This part locks a walker's upright tube into the block that it stands in. The block is 30 mm wide, with 2.2 mm cheeks beside the tube; the tube is 25 mm wide with 2 mm walls. Two holes, reamed to 8 mm in line through both, lie 24 mm apart, and one part fills each.

An M5 bolt with a 9.5 mm head passes through the middle of each and pulls the block against its neighbour with about 3 kN. The hollow joint must not be squeezed by it. A user leaning 500 N on the handle's end, 182 mm behind the tube's axis, puts 4.0 kN across the worse hole, half of it at each tube wall. No play is allowed. Expect rain and cleaning water. We need 200 a year.

The part has two loads: 4.0 kN across it and 3 kN of bolt pull along it. A hollow pin takes both. It is turned from 303 stainless bar, which stands the wet.

The outside is 8.03 mm, 0.03 over the reamed hole, so it presses in without play. The 5.3 mm bore clears the M5 bolt. That leaves 28.6 mm² of ring, and 2.0 kN at each tube wall shears it at 70 MPa.

It is 30 mm long, exactly the block's width. The bolt's pull then runs mainly through the pin, not through the thin cheeks. One end tapers to 7.4 mm over the last 0.6 mm, to start it in the hole. That end has the smallest face, and the neighbour's 5.8 mm bolt hole leaves 16.6 mm² of it to press on: 3 kN gives up to 181 MPa.

The part in CadQuery (millimetres):

```python
"""Frame dowel."""

import cadquery as cq

NODE_W = 30
DOWEL_D = 8  # hollow dowels round the frame bolts

# The section (radius, z) of a turned piece.
FRAME_DOWEL = [
    (2.65, 0),
    (DOWEL_D / 2 + 0.015, 0),
    (DOWEL_D / 2 + 0.015, NODE_W - 0.6),
    (DOWEL_D / 2 - 0.3, NODE_W),
    (2.65, NODE_W),
]

result = (
    cq.Workplane("XZ")
    .polyline(FRAME_DOWEL)
    .close()
    .revolve(360, (0, 0, 0), (0, 1, 0))
)
```
